- Clamps two cable conduits side by side onto flat brackets along a robot's arm.
- Conduits: ribbed plastic, 37.4 mm across, lying against the bracket and each other.
- Bracket: 4 mm sheet with two M4 threads, 106 mm apart, in line across the conduits and centred on them. Screws are M4 x 6, heads 7 mm across.
- The conduits must not slide when the arm jerks them with some 50 N each (estimate), and must not be cut or crushed.
- A fitter puts it on with one hand, often from below.
- Each robot has four, so 16,000 a year.
- Dust, splashes and weld spatter.

At 16,000 a year a stamping tool pays, so this is a strip of 2 mm DC01, 40 mm wide, blanked and bent into a hat.

The room inside is 74 mm wide and 37 mm high. Two conduits of 37.4 mm are therefore squeezed by 0.4 mm in height and 0.8 in width, and their ribs grip without being crushed. Whether that holds 50 N is to be tried with the real conduit.

The feet lie flat on the bracket, so the screws pull steel on steel, and the squeeze doesn't depend on the fitter's hand. Each foot is 20 mm long beyond its bend. That leaves room for the screw's head beside the upright wall. The holes are 4.5 mm, and a screw keeps 4 mm of thread in the bracket, its full thickness.

All bends have a 2 mm inner radius, and the feet's corners are rounded to 3 mm. As blanked, the strip's edges would cut into the conduits and the fitter's hand; powder coating draws back from a sharp edge and doesn't cure that. The blanks are therefore tumbled before bending, until no burr is left and all edges are rounded by some 0.3 mm. Powder coating then covers them. The program leaves this rounding to the tumbler and draws the edges square.

The part in build123d (millimetres):

```python
"""Double saddle."""

import math
from typing import NamedTuple
from build123d import *

EDGE_BREAK = 0.4
PITCH = {4: 0.7, 5: 0.8, 6: 1, 8: 1.25, 10: 1.5, 12: 1.75, 16: 2, 20: 2.5}
CLEAR = {4: 4.5, 5: 5.5, 6: 6.6, 8: 9, 10: 11, 12: 13.5, 16: 17.5, 20: 24}
HEAD = {4: 7, 5: 8.5, 6: 10, 8: 13, 10: 16, 12: 18, 16: 24, 20: 30}  # ISO 4762


def along_z(z=0, x=0, y=0, way=1):
    return Plane((x, y, z), x_dir=(1, 0, 0), z_dir=(0, 0, way))


def level(plane, z=0, way=1, at=(0, 0)):
    """A plane parallel to another, facing the same way or back."""
    return Plane(plane.from_local_coords((*at, z)), x_dir=plane.x_dir, z_dir=plane.z_dir * way)


def within(plane, inner):
    """A plane that is given in another plane's coordinates."""
    return Plane(plane.location * inner.location)


def oblong(u0, u1, v0, v1, r=0):
    return [(u0, v0, r), (u1, v0, r), (u1, v1, r), (u0, v1, r)]


def sketch(plane, points):
    """A face inside corners (u, v) or (u, v, radius)."""
    turns, edges = [], []
    if sum(a[0] * b[1] - a[1] * b[0] for a, b in zip(points, points[1:] + points[:1])) < 0:
        points = points[::-1]
    for k, point in enumerate(points):
        here = Vector(*point[:2])
        back, on = ((Vector(*p[:2]) - here).normalized() for p in (points[k - 1], points[(k + 1) % len(points)]))
        r, half = point[2] if len(point) > 2 else 0, math.radians(back.get_angle(on)) / 2
        turns.append([here + back * (r / math.tan(half)), here + (back + on).normalized() * (r / math.sin(half) - r), here + on * (r / math.tan(half))] if r else [here])
    for turn, following in zip(turns, turns[1:] + turns[:1]):
        if len(turn) > 1:
            edges.append(Edge.make_three_point_arc(*turn))
        if (following[0] - turn[-1]).length > 1e-5:
            edges.append(Edge.make_line(turn[-1], following[0]))
    return plane * Face(Wire(edges))


def block(plane, outline, height, draft=0, edge=0, foot=0, bevel=0, mode=Mode.ADD):
    """Extrudes an outline with draft; edge and foot round its far and its near rim, and bevel chamfers the far one."""
    def solid():
        with BuildPart() as part:
            extrude(sketch(plane, outline), height, taper=draft)
            for feature, size, end in ((fillet, edge, -1), (fillet, foot, 0), (chamfer, bevel, -1)):
                if size:
                    feature(part.faces().sort_by(Axis(plane.origin, plane.z_dir * height))[end].edges(), size)
        return part.part
    add(solid(), mode=mode)


def rod_of(profile, plane):
    """The solid that a round cutter of that profile takes away."""
    return Solid.revolve(sketch(within(plane, Plane.XZ), profile), 360, Axis(plane.origin, plane.z_dir))


class Drill(NamedTuple):
    """Holes of one kind: "drill", "flat" (counterbore), "ream" or "tap" (thread deep, at the major diameter)."""
    at: Plane
    spots: list
    d: float
    depth: float
    kind: str = "drill"
    thread: float = 0
    pitch: float = 0
    lead: float = 0  # the mouth's chamfer

    @property
    def core(self):
        return round(self.d - self.pitch, 2)

    def mouths(self):
        return [level(self.at, at=spot) for spot in self.spots]

    def solids(self):
        wall = [(self.d / 2, -self.depth)]
        if 0 < self.thread < self.depth:
            wall = [(self.core / 2, -self.depth), (self.core / 2, -self.thread), (self.d / 2, -self.thread)]
        wall += [(self.d / 2, -self.lead), (self.d / 2 + self.lead, 0)] if self.lead else [(self.d / 2, 0)]
        return [rod_of([(0, 0), (0, -self.depth - 0.3 * self.core * (self.kind == "tap" and self.d > 26)), *wall], mouth) for mouth in self.mouths()]

    def broken(self, lead=EDGE_BREAK):
        return self._replace(lead=lead)

    def threads(self):
        return [{"male": False, "d": self.d, "pitch": self.pitch, "from": list(m.origin), "to": list(level(m, -self.thread).origin)} for m in self.mouths()]


def tapped(at, spots, d, thread, depth=0, pitch=0):
    pitch = pitch or PITCH[d]
    return Drill(at, spots, d, depth or thread + 3 * pitch, "tap", thread, pitch)


class Bolts(NamedTuple):
    """A pattern of cap screws, grade 12.9, set with threadlocker. The plane lies under their heads; grip is what they clamp."""
    at: Plane
    spots: list
    d: int
    length: int
    grip: float

    def on(self, plane):
        return self._replace(at=within(plane, self.at))

    def clear(self, depth=0):
        return Drill(self.at, self.spots, CLEAR[self.d], (depth or self.grip) + 0.5)

    def clear_from_behind(self):
        return Drill(level(self.at, -self.grip, -1), [(u, -v) for u, v in self.spots], CLEAR[self.d], self.grip + 0.5)

    def sunk(self, depth):
        return Drill(level(self.at, depth), self.spots, HEAD[self.d] + (1 if self.d < 10 else 2), depth, "flat")

    def tapped(self, thread=0):
        return tapped(level(self.at, -self.grip), self.spots, self.d, thread or self.length - self.grip + 2 * PITCH[self.d])


def machine(cuts):
    if cuts:
        add([solid for cut in cuts for solid in cut.solids()], mode=Mode.SUBTRACT)


class Flange(NamedTuple):
    """Legs (angle, straight length) bent on from the edge a to b, which has the sheet on its left."""
    a: tuple
    b: tuple
    legs: list


class Sheet(NamedTuple):
    """A sheet-metal piece on the plane of its underside; the inner bend radius is one thickness."""
    at: Plane
    t: float
    outline: list
    cuts: list = ()
    flanges: list = ()
    windows: list = ()
    breaks: tuple = (0, 0)  # chamfers round the underside and the top of a flat piece that is too long for the tumbler

    def legs(self, flange):
        """For each leg: the planes where its bend starts and ends (x onward, y along the bend), the bend's axis, angle and length."""
        edge = (Vector(*flange.b) - Vector(*flange.a)).normalized()
        start = within(self.at, Plane((*flange.a, 0), x_dir=(edge.Y, -edge.X, 0), z_dir=(0, 0, 1)))
        for angle, length in flange.legs:
            pivot = Pos(0, 0, 2 * self.t if angle > 0 else -self.t)
            end = Plane(start.location * pivot * Rot(0, -angle, 0) * pivot.inverse())
            yield start, end, Axis((start.location * pivot).position, start.y_dir * -angle), angle, length
            start = level(end, at=(length, 0))


def folded(sheet):
    with BuildPart() as part:
        block(sheet.at, sheet.outline, sheet.t)
        for size, side in zip(sheet.breaks, (0, -1)):
            if size:
                chamfer(part.faces().sort_by(Axis(sheet.at.origin, sheet.at.z_dir))[side].edges(), size)
        for flange in sheet.flanges:
            width = math.dist(flange.a, flange.b)
            for start, end, axis, angle, length in sheet.legs(flange):
                revolve(sketch(within(start, Plane.YZ), oblong(0, width, 0, sheet.t)), axis, abs(angle))
                block(end, leg_outline(length, width, (angle, length) == flange.legs[-1]), sheet.t)
        for window in sheet.windows:
            block(sheet.at, window, sheet.t, mode=Mode.SUBTRACT)
        machine(sheet.cuts)
    return part.part


def leg_outline(length, width, last):
    return [(0, 0), (length, 0, 3 * last), (length, width, 3 * last), (0, width)]


LOOM = 37
SADDLE_T, SADDLE_W = 2, 40


def saddle_bolts(at, looms, length=6):
    reach = looms * LOOM / 2 + 16
    return Bolts(level(at, SADDLE_T), [(-reach, 0), (reach, 0)], 4, length, SADDLE_T)


def saddle(looms, size=LOOM):
    """It stands on z = 0, and the looms run along y."""
    u, v, legs = looms * size / 2 - SADDLE_T, SADDLE_W / 2, [(-90, size - 3 * SADDLE_T), (90, 20 + looms * (LOOM - size) / 2)]
    return Sheet(along_z(size), SADDLE_T, oblong(-u, u, -v, v), [saddle_bolts(Plane.XY, looms).clear()], [Flange((u, -v), (u, v), legs), Flange((-u, v), (-u, -v), legs)])


UP = (0, 0, 1)


def point(frame, *at):
    return [round(v, 3) for v in (frame * Pos(*at)).position]


def way(frame, direction=UP):
    return [round(v, 6) for v in ((frame * Pos(*direction)).position - frame.position).normalized()]


def end(frame, at, out, by, **more):
    return {"by": by, "at": point(frame, *at), "out": way(frame, out), **more}


result = folded(saddle(2))  # the blank is tumbled before bending, which rounds its edges by some 0.3
```
